Two slim masts stand on the 3 mm foam deck of a toy rover, and each needs a foot that comes through the deck from below, fixes the mast's heading and resists 1 N pushed sideways 52 mm above the deck; one design must serve both, 100,000 a year. Each mast is a pair of steel rods, 2.5 mm in diameter with ends knurled to 2.6 mm, 2.7 mm between centres, and the deck has an oblong hole 4.0 × 6.7 mm along the pair; above the deck, a collar 8.5 mm across is pushed down the rods to clamp it. At the front mast the pair lies 32° off the fore-and-aft line, the deck's edge comes as near as 6.8 mm ahead, and a plate between 2 and 5 mm behind the mast leaves a gap only 24.4 mm wide and 2 mm deep under the deck.

Foam crushes easily, so the sideways push has to be spread. A plate 22 × 13 mm bears on the deck from below, and its long side still fits the 24.4 mm gap. It is 2 mm thick, which just fills the gap's depth, and thins to 0.8 mm at the edge. It stays 0.3 mm inside the deck's edge ahead.

An oblong stem, 4.4 mm wide for the 4.0 mm hole, fixes the heading. It is turned 32° from the plate's short side, so that the plate lies square across the front. It is 2.8 mm high: the collar stops on it and squeezes the 3 mm deck by 0.2 mm.

The rods' sockets are 2.45 mm wide and 3.8 mm deep, and leave 1 mm of floor. At 2.7 mm pitch only 0.25 mm would remain between them, too thin to mould well, so a 1.4 mm waist joins them.

HDPE is tough enough to take the pressed knurls without cracking.

CAD program (CadQuery, mm):

```python
"""Mast base. Drawn upside down: the plate bears on the deck's underside at z = 0, and the stem with the rods' two sockets hangs under it."""

import math
import cadquery as cq

BOARD = 3.0
LEAD_IN = 0.3
ROD_PITCH = 2.7
BASE_L, BASE_W, BASE_T, BASE_R = 22.0, 13.0, 2.0, 3.0  # each mast's base lies under the deck
BASE_EDGE, BASE_BEVEL = 0.8, 60  # it thins to its edge, and so stays out of sight under the nose
STEM_W, STEM_H = 4.4, BOARD - 0.2  # its oblong stem sets the heading; the collar stops on it and squeezes the deck by the rest
SOCKET_D = 2.45
SOCKET_DEPTH = 3.8
SOCKET_WAIST = 1.4
HEAD_YAW = 58


def polar(radius, angle):
    return radius * math.cos(math.radians(angle)), radius * math.sin(math.radians(angle))


outline = cq.Sketch().rect(BASE_W, BASE_L).vertices().fillet(BASE_R)
base = (
    cq.Workplane("XY")
    .placeSketch(outline)
    .extrude(BASE_EDGE)
    .faces(">Z")
    .workplane()
    .placeSketch(outline)
    .extrude(BASE_T - BASE_EDGE, taper=BASE_BEVEL)
)
stem = (
    cq.Workplane("XY")
    .slot2D(ROD_PITCH + STEM_W, STEM_W, 90 - HEAD_YAW)
    .extrude(-STEM_H)
    .faces("<Z")
    .chamfer(LEAD_IN)
)
sockets = cq.Plane(origin=(0, 0, -STEM_H), xDir=(*polar(1, -HEAD_YAW), 0), normal=(0, 0, -1))

result = (
    base.union(stem)
    .copyWorkplane(cq.Workplane(sockets))
    .rarray(1, ROD_PITCH, 1, 2)
    .cskHole(SOCKET_D, SOCKET_D + LEAD_IN, 90, SOCKET_DEPTH)
    .copyWorkplane(cq.Workplane(sockets))
    .rect(SOCKET_WAIST, ROD_PITCH)
    .cutBlind(-SOCKET_DEPTH)
)
```
